We need the driven gear of a metering pump for heavy fuel oil. The pump's flow sets the accuracy of a viscosity reading, so leakage past the gear must be small and constant.

It turns on a fixed hardened pin of 8.00 mm, in a round pocket of 20.00 mm bore and 8.00 mm depth, concentric with the pin. Hardened plates close the pocket on both sides. The driving gear lies 18.00 mm away: module 1, 18 teeth, 20° pressure angle, teeth 1.47 mm thick at the pitch circle. Both turn at 56 rpm.

The fuel arrives at up to 180 °C and carries fine hard particles. Its viscosity can rise enormously in a cold line, when the drive delivers up to 0.6 N m before it slips. Yearly need: 400.

With 18 mm between centres and a driving gear of 18 teeth, this one also has 18 teeth of module 1. What is left to settle is clearance and wear.

The width is 7.97 mm, which leaves 0.03 mm of end play in the pocket. The tips are ground to 19.92 mm, 0.04 mm from the pocket's wall. The bore is 8.03 mm, so the gear turns freely on its pin without a bush. Teeth 1.47 mm thick give 0.2 mm of backlash with the mate, enough to keep the flanks from jamming.

Hard particles call for a hard gear: stainless 420, turned and hobbed, then hardened. Bore, faces and tips are ground afterwards, since hardening distorts them by more than these clearances allow.

Strength is ample. The tooth force is 0.6 N m / 9 mm = 67 N, or about 27 MPa in bending, and 3.7 mm of metal remains between tooth root and bore.

The model, in FreeCAD:

```python
"""Idler gear."""

import math
import FreeCAD as App
import Part
from FreeCAD import Vector


def polar(r, angle):
    return Vector(r * math.cos(math.radians(angle)), r * math.sin(math.radians(angle)), 0)


def spline(points):
    curve = Part.BSplineCurve()
    curve.interpolate(points)
    return curve.toShape()


CENTRE_T = 8
MODULE, TEETH, BACKLASH, GEAR_T, JOURNAL_D = 1, 18, 0.1, CENTRE_T - 0.03, 8  # 0.88 cm3 a turn, of which 3 % slips back
GEAR_POCKET, TIP_GAP, JOURNAL_PLAY = MODULE * (TEETH + 2), 0.04, 0.03
GEAR_D = GEAR_POCKET - 2 * TIP_GAP
IDLER_BORE = JOURNAL_D + JOURNAL_PLAY  # runs on a standard hardened dowel
bore = IDLER_BORE

pitch_r, involute = MODULE * TEETH / 2, lambda a: math.tan(a) - a
base_r, root_r = pitch_r * math.cos(math.radians(20)), pitch_r - 1.25 * MODULE
half = lambda r: math.degrees((math.pi * MODULE / 2 - BACKLASH) / (2 * pitch_r) + involute(math.radians(20)) - involute(math.acos(min(base_r / r, 1))))
radii = [base_r + (GEAR_D / 2 - base_r) * (k / 4) ** 1.5 for k in range(5)]

pitch_angle = 360 / TEETH
profile = []
for i in range(TEETH):
    a = i * pitch_angle
    rising = [polar(r, a - half(r)) for r in radii]
    falling = [polar(r, a + half(r)) for r in reversed(radii)]
    root_start = polar(root_r, a - half(base_r))
    root_end = polar(root_r, a + half(base_r))
    profile += [
        Part.LineSegment(root_start, rising[0]).toShape(),
        spline(rising),
        Part.Arc(rising[-1], polar(GEAR_D / 2, a), falling[0]).toShape(),
        spline(falling),
        Part.LineSegment(falling[-1], root_end).toShape(),
        Part.Arc(
            root_end,
            polar(root_r, a + pitch_angle / 2),
            polar(root_r, a + pitch_angle - half(base_r)),
        ).toShape(),
    ]

gear = Part.Face(Part.Wire(profile)).extrude(Vector(0, 0, GEAR_T))
result = gear.cut(Part.makeCylinder(bore / 2, GEAR_T + 2, Vector(0, 0, -1)))
Part.show(result)
```
